Eight air lines, each up to 6.9 bar, must cross from a robot's wrist plate to its tool. Design the wrist-side block; 300 a year, for a dusty, splashed cell.

Datum: middle of the plate's flat at the coupling face; x along the flat, y outward, z out of the coupling face toward the tool (right-handed). The plate's ledge is 16 mm deep and 88.6 wide, with its inner edge R74.7 about y = -79.5 and its inner corners R3.5. It has M6 threads at x = ±36.6, y = -6.8 and 4.3 mm holes for 4 mm dowels at x = ±28, y = -5.6.

The tool's ports face yours at y = 15.5, x = -46, -9.2, 27.6, 64.4, and at y = 34, x = -64.4, -27.6, 9.2, 46. Each gets a rubber seal with a 16 mm body, 10 deep, and a 21 mm rim. The tool's block must never touch yours. Hoses use G 3/8 fittings, pointing outward. Stay within y = 96 and z = -85.

Each line is two straight drillings: a 10 mm bore from the coupling face meets an 11 mm passage from the outer face. That suits milling from 6061 bar, with no tooling to pay for.

Neighbouring lines are only 18.4 mm apart along the block. With all G 3/8 threads at one depth, 1.7 mm of metal would remain between them. I put one row 14.5 mm and the other 33 mm behind the coupling face, which leaves 9.4 mm. The shallow passages run between the other row's seal bores with 5.8 mm of wall.

A recess 1.5 mm deep round each bore receives the whole of the seal's 1.5 mm rim. The block's face lies 0.15 mm behind the coupling face, so it cannot hold the plates apart.

The tongue fills the ledge with 0.3 mm of play and takes two sunk M6 screws and two pressed dowels. The body is 158.8 x 62.2 x 45.6 mm, with a 6.6 mm lip at the back. It is tumbled and anodised.

The part in CadQuery (millimetres):

```python
"""Master air block."""

import math
import cadquery as cq


def tan(degrees):
    return math.tan(math.radians(degrees))


class Holes:
    """A pattern of like holes, with their mouths at `at` in a face that looks along `face`."""

    def __init__(self, name, face, at, d, depth, thread=(), cbore=(), sink=0, reamed=0, flat=False):
        self.name = name
        self.face = face
        self.at = at
        self.d = d
        self.depth = depth  # of the full diameter
        self.thread = thread  # size, pitch, depth
        self.cbore = cbore  # diameter, depth
        self.sink = sink  # diameter of a 90 degree countersink
        self.reamed = reamed  # depth of the reamed part
        self.flat = flat  # flat floor in place of the drill's point


DRILL_POINT = 140
REAM_STOCK = 0.2
LEAD_IN = 0.5
BOTH = (-1, 1)
EDGE = 0.8
LEDGE_DEPTH = 16
TONGUE_WIDTH = 88
TONGUE_APEX = 4.5
TONGUE_ARC = 75
TONGUE_TIP = 3.2
TONGUE_ROOT = 20  # how far the tongue's outline runs on into the module
RELIEF = 3.3
LEDGE_SCREWS = [(s * 36.6, -6.8) for s in BOTH]
LEDGE_DOWELS = [(s * 28, -5.6) for s in BOTH]
LEDGE_SEAT = 7.5  # of the screw heads


def at_level(places, z):
    return [(x, y, z) for x, y in places]


def tongue_holes(face):
    return [Holes("ledge screws", "+Z", at_level(LEDGE_SCREWS, -face), 6.6, LEDGE_DEPTH - face + 0.5, cbore=(10.5, LEDGE_SEAT - face)),
            Holes("ledge dowels", "+Z", at_level(LEDGE_DOWELS, -face), 3.98, LEDGE_DEPTH - face + 2, reamed=LEDGE_DEPTH - face + 1)]


BLOCK_L, BLOCK_W, BLOCK_T, BLOCK_FACE, BLOCK_EDGE = 158.8, 62.2, 45.6, 0.15, 1
BLOCK_LIP_W, BLOCK_LIP_T = 17, 6.6  # on the master's block only
PORT_PITCH, PORT_ROWS, PORT_LEVELS = 36.8, (15.5, 34), (-14.5, -33)
PORT_BORE = 10
G38 = (16.66, 1.337)
SEAL_BORE = 16
SEAL_DEPTH = 10
SEAL_RECESS_D, SEAL_RIM = 21.5, 1.5


def ports(row):
    """Along the block."""
    return [PORT_PITCH * (k - 1.25 - row / 2) for k in range(4)]


def air_block_holes():
    holes = tongue_holes(BLOCK_FACE)
    for row, (y, z) in enumerate(zip(PORT_ROWS, PORT_LEVELS)):
        holes += [Holes(f"seal recesses, row {row + 1}", "+Z", [(x, y, -BLOCK_FACE) for x in ports(row)], SEAL_RECESS_D, SEAL_RIM, flat=True),
                  Holes(f"face ports, row {row + 1}", "+Z", [(x, y, -BLOCK_FACE - SEAL_RIM) for x in ports(row)], PORT_BORE, -z + 3 - SEAL_RIM,
                        cbore=(SEAL_BORE, SEAL_DEPTH - SEAL_RIM), sink=SEAL_BORE + 2 * LEAD_IN),
                  Holes(f"G 3/8 ports, row {row + 1}", "+Y", [(x, BLOCK_W, z) for x in ports(row)], 15, 16, thread=(*G38, 12.5)),
                  Holes(f"passages, row {row + 1}", "+Y", [(x, BLOCK_W - 16, z) for x in ports(row)], 11, BLOCK_W - 16 - y + 3)]
    return holes


# the plane of a hole's half section, with its local y out of the hole
SECTIONS = {"+Y": "XY", "+Z": "XZ"}


def section(hole):
    """Half of a hole, as (radius, height) corners, with its countersink, counterbore, thread and drill point."""
    steps = [hole.cbore] if hole.cbore else []
    steps += [(hole.thread[0], hole.thread[2])] if hole.thread else []
    steps += [(hole.d, hole.reamed), (hole.d - REAM_STOCK, hole.depth)] if 0 < hole.reamed < hole.depth else [(hole.d, hole.depth)]
    top = max(hole.sink - steps[0][0], 0) / 2
    points = [(0, 0)] + ([(steps[0][0] / 2 + top, 0)] if top else [])
    for d, depth in steps:
        points += [(d / 2, -top), (d / 2, -depth)]
        top = depth
    points.append((0, -top - (0 if hole.flat else d / 2 / tan(DRILL_POINT / 2))))
    return points


def drill(body, patterns):
    for holes in patterns:
        for p in holes.at:
            body = body.cut(
                cq.Workplane(SECTIONS[holes.face], origin=p)
                .polyline(section(holes)).close()
                .revolve(360, (0, 0, 0), (0, 1, 0))
            )
    return body


back = BLOCK_FACE + BLOCK_T

block = (
    cq.Workplane("XY", origin=(0, 0, -back))
    .box(BLOCK_L, BLOCK_W, BLOCK_T, centered=(True, False, False))
    .edges("|Z and >Y").chamfer(BLOCK_EDGE)
    .faces(">Z").edges("not <Y").chamfer(EDGE)
)

# A module's tongue
outline = (
    cq.Sketch()
    .rect(TONGUE_WIDTH, 2 * TONGUE_ROOT)
    .push([(0, -TONGUE_APEX - TONGUE_ARC)])
    .circle(TONGUE_ARC, mode="s")
    .reset()
    .vertices("<Y")
    .fillet(TONGUE_TIP)
    .reset()
)
tongue = (
    cq.Workplane("XY", origin=(0, 0, -BLOCK_FACE))
    .placeSketch(outline)
    .extrude(BLOCK_FACE - LEDGE_DEPTH)
)

# Where the cutter runs out beside the tongue
reliefs = (
    cq.Workplane("XY")
    .pushPoints([(s * (TONGUE_WIDTH / 2 + RELIEF), 0) for s in BOTH])
    .circle(RELIEF)
    .extrude(-LEDGE_DEPTH)
)

lip = (
    cq.Workplane("XY", origin=(0, 0, -back - BLOCK_LIP_T))
    .box(BLOCK_L, BLOCK_LIP_W, BLOCK_LIP_T, centered=(True, False, False))
)

block = block.union(tongue).cut(reliefs).union(lip)

result = drill(block, air_block_holes())
```
